To hold a robot's wheel bearing 25 mm off the outer face of a 2 mm side plate, something must fill that gap round an M5 axle screw and be clamped by it. At the far end it may touch only the bearing's inner ring, 9.4 mm across, and from 20.5 mm off the plate it passes through a 9.5 mm bore in the turning wheel; at some axles the plate has a slot 5.3 mm wide instead of a round hole. The wheel puts up to 69 N on it, 26 mm from the plate. Indoor use, 20,000 a year.

Two ends with different needs give the shape. At the wheel, an 8.5 mm body stays within the inner ring and clears the turning bore by 0.5 mm all round. At the plate, a foot 11 mm across and 1.5 mm thick spreads the clamping force. Over a 5.3 mm slot it rests on 2.85 mm of metal at each side, where the plain body would have only 1.6.

The load's moment is 69 x 26 = 1,794 N mm. On a tube of 8.5 mm outside and 5.3 inside that is 35 MPa, so 6061-T6 has plenty in hand and stays light.

It is turned, drilled and parted from 11 mm bar, so the foot is simply the bar's own diameter and one chucking finishes the piece. Length is exactly 25 mm, since it sets the wheel's line. The bearing end has a 0.3 mm chamfer.

The model, in build123d:

```python
"""Spacer."""

from build123d import *

SHEET = 2
M5_HOLE = 5.3
INNER_X = 67  # inner face of a side plate
OUTER_X = INNER_X + SHEET
TRACK_X = 95
WHEEL_W = 11
BEARING_W = 6
BEARING_SUNK = 0.5
WHEEL_FACE_X = TRACK_X + WHEEL_W / 2
SPACER_D, SPACER_FOOT_D, SPACER_FOOT_H = 8.5, 11, 1.5
BEARING_X = WHEEL_FACE_X - BEARING_SUNK - BEARING_W
SPACER_L = BEARING_X - OUTER_X
EDGE_BREAK = 0.3
UP = (Align.CENTER, Align.CENTER, Align.MIN)

with BuildPart() as spacer:
    Cylinder(SPACER_D / 2, SPACER_L, align=UP)
    Cylinder(SPACER_FOOT_D / 2, SPACER_FOOT_H, align=UP)
    chamfer(spacer.edges().group_by(Axis.Z)[-1], EDGE_BREAK)
    Hole(M5_HOLE / 2)

result = spacer.part
```
